Two posts carry a loader's beam; this left one is welded between foot and head plates 1389 mm apart. The beam pushes it sideways with 2.5 kN, 1461 mm up, and a dozen leads rise inside.

Heights are from the lower end, offsets from the axis. Inner face: 50 mm tie tube at 731; panel screws M5 at 871, 1061 and 1251, 11 forward; earth screw M4 at 1236, 15 back; grommet holes of 14 mm at 586 and 64 mm at 1326. Outer face: guard bolts M6 at 598 and 774, 15 forward; M4 unit screws at 112, 216, 1033 and 1123, and at 951, 29 either side; 24 mm lead holes at 164 and 1078. Front: 8.5 mm accessory holes at 130 and 202, 28 either side. The head plate is 90 mm wide. Yearly need: 100.

The post is both a column and a cable duct, so a closed tube suits it. I choose 90 x 90 x 6 mm in S235, as wide as the head plate, so front and back lie flush with the plate's edges. Fillets hold the inner and outer faces; the flush sides have no ledge for one, so their top edges get a 4 mm bevel and a butt weld. The program draws the ends square, so the bevel must be added to the order. Taken as a plain cantilever, it sees 2.5 kN x 1461 mm = 3.65 kN m at the foot. With a section modulus of about 49,000 mm³ that is 75 MPa, and the tie tube lowers it further.

The 6 mm wall takes every thread directly: M6 has six turns, M5 seven and a half. Nobody has to reach a nut inside a long tube.

The largest opening, 64 mm for the leads, lies 63 mm below the top. If the head holds the post square, up to 1.7 kN m acts there, and the weakened section sees about 70 MPa. The tube is sawn to 1389 mm, bevelled at those two edges, then drilled and tapped.

The part in OpenSCAD (millimetres):

```openscad
// Left post.

$fn = 96;
eps = 0.1;

X = [1, 0, 0];
Y = [0, 1, 0];

CLINCH = 0;
PANEL_SCREW = 5;
GUARD_BOLT = 6;
UNIT_SCREW = 4;
EARTH_SCREW = 4;

POST = 90;
POST_WALL = 6;
BRACKET_Z = [390, 652];
POST_PLATE = 12;  // foot, pad and head plate
TIE_Z = 1395;
DUCT_Z = [505, 1990];
GUARD_Z = 1350;
BEAM_Z = 2125;
BEAM_HEIGHT = 120;
HEAD_TOP = BEAM_Z - BEAM_HEIGHT / 2;
POST_Z = [BRACKET_Z[1] + POST_PLATE, HEAD_TOP - POST_PLATE];
LEAD_HOLE = 14;
BAND_HOLE = 64;

// heights above the foot of the post
COLUMN_PANEL = 1750 - POST_Z[0];
GUARD = GUARD_Z - POST_Z[0];
DUMP_VALVE = 1742 - POST_Z[0];
REGULATOR = 1615 - POST_Z[0];
ISOLATOR = 828 - POST_Z[0];
POST_PORT = DUCT_Z[1] - POST_Z[0];
PENDANT_PORT = TIE_Z - 145 - POST_Z[0];
EARTH = DUCT_Z[1] - 90 - POST_Z[0];
DUMP_SIZE = [40, 76, 36];
ISOLATOR_SIZE = [66, 90, 28];

function row(count, pitch, middle = 0) =
    [for (k = [0 : count - 1]) middle + pitch * (k - (count - 1) / 2)];

function both(half, middle = 0) = [middle - half, middle + half];

// Heights of the two screws through the mounting ears of a bought unit.
function ear_screws(size, middle) = both(size[1] / 2 + 7, middle);

module oblong(size, radius) {
    offset(r = radius)
        square(size - 2 * radius, center = true);
}

// Cold-formed square tube, EN 10219.
module tube(size, length, wall) {
    linear_extrude(length)
        difference() {
            oblong(size, 2 * wall);
            oblong(size - 2 * wall, wall);
        }
}

// Holes through the one wall of the post that faces way.
module holes(way, places, diameter) {
    for (p = places)
        translate(way * (POST - POST_WALL) / 2 + p)
            rotate(way.y != 0 ? [90, 0, 0] : [0, 90, 0])
                cylinder(d = diameter, h = POST_WALL + 2 * eps, center = true);
}

module post() {
    difference() {
        tube(POST, POST_Z[1] - POST_Z[0], POST_WALL);
        holes(-Y, [for (x = both(28), z = [130, 202]) [x, 0, z]], 8.5);  // for accessories
        holes(X, [for (z = row(3, 190, COLUMN_PANEL - 25)) [0, 34 - POST / 2, z]], PANEL_SCREW);
    }
}

difference() {
    post();
    holes(X, [[0, 0, POST_PORT]], BAND_HOLE);  // for the band of cables
    holes(-X, [for (z = [DUMP_VALVE, ISOLATOR]) [0, 0, z]], 24);
    holes(X, [[0, 0, PENDANT_PORT]], LEAD_HOLE);  // pendant lead

    // threads for the units, the guard and the earth
    holes(-X, [for (z = ear_screws(DUMP_SIZE, DUMP_VALVE)) [0, 0, z]], UNIT_SCREW);
    holes(-X, [for (y = both(29)) [0, y, REGULATOR]], UNIT_SCREW);
    holes(-X, [for (z = ear_screws(ISOLATOR_SIZE, ISOLATOR)) [0, 0, z]], UNIT_SCREW);
    holes(-X, [for (z = both(88, GUARD)) [0, -15, z]], GUARD_BOLT);
    holes(X, [[0, 15, EARTH]], EARTH_SCREW);
}
```
